At the knee of a powered leg frame, a small brake 30 mm across sits in the open lower end of an upright tube, 35 mm outside and 30 mm in the bore. Design the part that closes this end and keeps the brake from turning at its full 0.6 Nm. From the tube's axis, the brake has two M3 threads 10.5 mm to each side, and a cable gland 12 mm across comes out in the middle. The housing offers two M3 threads 15 mm behind the axis and 10.5 mm to each side, in a face 28 mm wide there. It works indoors and should come off with a hand key; four are made a year.

The load is small: 0.6 Nm over screws 21 mm apart is 29 N on each. A flat 3 mm plate of 5052 aluminium, cut by laser and deburred, is ample and needs no second operation.

The tube's wall is only 2.5 mm, too thin for an M3 thread, so both housing screws must sit behind the bore. That gives the outline: a 35 mm round that matches the tube, drawn out to two 3 mm corners 19 mm behind the axis. It follows the housing's face closely.

The centre hole is 12.3 mm, so the gland passes with 0.15 mm all round. Four 3.4 mm holes take the M3 screws. Between the gland hole and each brake screw hole 2.65 mm of metal remains. The brake can be screwed to the plate on the bench, and the two then go up into the tube together.

The model, in CadQuery:

```python
"""Brake plate. Closes the foot of the worm tube and holds the brake against turning; y points to the rear."""

import math
import cadquery as cq

CASE_HALF = 14
BRAKE_PCD = 21
WORM_TUBE_D = 35
BRAKE_PLATE_T = 3
BRAKE_PLATE_REAR = 19
BRAKE_PLATE_SCREWS = [(x, 15) for x in (-10.5, 10.5)]
GLAND_D = 12
CLEAR = {3: 3.4, 4: 4.5, 5: 5.5, 6: 6.6, 8: 9}


def sin(a):
    return math.sin(math.radians(a))


def cos(a):
    return math.cos(math.radians(a))


def circle_of(d, angles):
    return [(d / 2 * cos(a), d / 2 * sin(a)) for a in angles]


def belt(*circles, plane="XY"):
    """The outline that a belt takes round circles (x, y, radius), listed anticlockwise."""
    spans = []
    for (x0, y0, r0), (x1, y1, r1) in zip(circles, circles[1:] + circles[:1]):
        out = math.degrees(math.atan2(y1 - y0, x1 - x0) - math.acos((r0 - r1) / math.hypot(x1 - x0, y1 - y0)))
        spans.append((out, (x0 + r0 * cos(out), y0 + r0 * sin(out)), (x1 + r1 * cos(out), y1 + r1 * sin(out))))
    shape = cq.Workplane(plane).moveTo(*spans[-1][2])
    for k, (x, y, r) in enumerate(circles):
        middle = spans[k - 1][0] + (spans[k][0] - spans[k - 1][0]) % 360 / 2
        shape = shape.threePointArc((x + r * cos(middle), y + r * sin(middle)), spans[k][1]).lineTo(*spans[k][2])
    return shape.close()


shape = belt((0, 0, WORM_TUBE_D / 2), *[(x * (CASE_HALF - 3), BRAKE_PLATE_REAR - 3, 3) for x in (1, -1)])

result = (
    shape.extrude(BRAKE_PLATE_T)
    .faces(">Z")
    .workplane(origin=(0, 0, 0))
    .pushPoints([(0, 0)])
    .hole(GLAND_D + 0.3)
    .pushPoints(BRAKE_PLATE_SCREWS + circle_of(BRAKE_PCD, (0, 180)))
    .hole(CLEAR[3])
)
```
